- Drives the lift of a 1000 kg rack-carrying robot from a gear reducer.
- Sits on a 20 mm shaft with a 6 mm key to DIN 6885. The shaft runs 29.5 mm beyond its shoulder and has an M6 thread in its end.
- Meshes with a spur gear of 51 teeth, module 3, 20 degrees, 28 mm wide. The centres are 102 mm apart.
- Torque: 160 N m, in slow back-and-forth strokes; the load always presses on the same flanks.
- The same third of the large gear's teeth comes into mesh each time, lightly greased, behind a guard.
- Quantity: 1,000 a year.

At 102 mm between centres, module 3 leaves 17 teeth, about the fewest that 20-degree teeth allow without marked undercut.

The pitch radius is 25.5 mm, so 160 N m puts 6.3 kN on the teeth. Over the gear's 28 mm width, the root stress is about 6300 / (28 x 3 x 0.30) = 250 MPa. That and the slow, loaded sliding call for a hard skin over a tough core, so I take 16MnCr5, hob the teeth and case-harden them.

The pinion is 30 mm wide. It covers the gear with 2 mm to spare for position along the shaft, and stands 0.5 mm past the shaft's end, so a washer and screw clamp it against the shoulder. The key carries the torque. Its slot reaches 12.8 mm from the axis and leaves more than 8 mm of steel under the tooth roots. The bore is ground last, since hardening distorts it, and one end is chamfered for fitting.

The part in build123d (millimetres):

```python
"""Lift pinion."""

import math
from build123d import *

REDUCER_SHAFT = 20
KEY_W = 6
KEY_TOP = 12.8
MODULE = 3
BACKLASH = 0.15
LIFT_PINION_TEETH = 17
GEAR_W = 28
ON = (Align.CENTER, Align.CENTER, Align.MIN)
SIDES = (1, -1)  # the two flanks of a tooth


def tan(angle):
    return math.tan(math.radians(angle))


def polar(radius, angle):
    return radius * math.cos(math.radians(angle)), radius * math.sin(math.radians(angle))


def teeth(count):
    """Involute spur teeth of 20 degrees, with a tooth on +x."""
    pitch = MODULE * count / 2
    base, root, tip = pitch * math.cos(math.radians(20)), pitch - 1.25 * MODULE, pitch + MODULE
    foot = max(base, root)

    def half(radius):
        press = math.acos(base / radius)
        return math.degrees((math.pi * MODULE / 2 - BACKLASH) / (2 * pitch) + tan(20) - math.radians(20) - math.tan(press) + press)

    flank = (foot, (foot + tip) / 2, tip)
    edges = []
    for k in range(count):
        a, step = 360 * k / count, 360 / count
        for s in SIDES:
            edges.append(Edge.make_three_point_arc(*(polar(r, a + s * half(r)) for r in flank)))
            if foot > root:
                edges.append(Edge.make_line(polar(root, a + s * half(foot)), polar(foot, a + s * half(foot))))
        edges.append(Edge.make_three_point_arc(*(polar(tip, a + s * half(tip)) for s in (-1, 0, 1))))
        edges.append(Edge.make_line(polar(root, a + half(foot)), polar(root, a + step - half(foot))))
    return Face(Wire(edges))


PINION_W = GEAR_W + 2


def keyed_bore():
    with BuildSketch(mode=Mode.PRIVATE) as bore:
        Circle(REDUCER_SHAFT / 2)  # H7
        Rectangle(KEY_TOP, KEY_W, align=(Align.MIN, Align.CENTER))
    return bore.sketch


with BuildPart() as pinion:
    extrude(teeth(LIFT_PINION_TEETH), PINION_W, (0, 0, 1))
    extrude(keyed_bore(), PINION_W, mode=Mode.SUBTRACT)
    Cone(REDUCER_SHAFT / 2 + 0.5, REDUCER_SHAFT / 2 - 0.5, 1, align=ON, mode=Mode.SUBTRACT)

result = pinion.part
```
